- A pivot screw in a robot's waist has a 16 mm head, 7 mm high, that turns to and fro 0.4 mm above a flat ear. This part keeps dirt and fingertips out of that gap.
- The ear's end is round, with a radius of 19 mm about the screw's axis, and has six M3 threads on a 27 mm circle.
- When the torso bends forward, the ear passes close over a fixed floor; the part's rim may stand at most 3 mm off the ear.
- No load but a touch; dry indoor air.
- Yearly need: 10.

A flat ring is enough, because the gap to hide is only 0.4 mm high. It is laser-cut from 2 mm 5052 sheet, which needs no tool and stays under the 3 mm allowed.

The 17 mm bore leaves 0.5 mm all round the turning head, and the sheet stands well above the gap, so there is no straight way in from the side. The outside is 36 mm, 1 mm inside the ear's edge all round. Between bore and rim there is room for M3 button heads of 5.7 mm: they end 1.6 mm inside the rim and 2.1 mm outside the bore. The holes are 3.4 mm.

The part in OpenSCAD (millimetres):

```openscad
// Pivot ring. Shields the gap under the head of the front trunnion.

$fn = 96;

pivot_ring_d = 36;
pivot_ring_bore = 17;
pivot_ring_screws = [27, 6];  // pitch circle diameter, count
m3_clear = 3.4;
cap = 2;
eps = 0.01;

// Children evenly spaced on a circle.
module ring(pcd, count, start = 0) {
    for (k = [0 : count - 1])
        rotate([0, 0, start + k * 360 / count])
            translate([pcd / 2, 0, 0])
                children();
}

difference() {
    cylinder(d = pivot_ring_d, h = cap);

    translate([0, 0, -eps])
        cylinder(d = pivot_ring_bore, h = cap + 2 * eps);

    ring(pivot_ring_screws[0], pivot_ring_screws[1])
        translate([0, 0, -eps])
            cylinder(d = m3_clear, h = cap + 2 * eps);
}
```
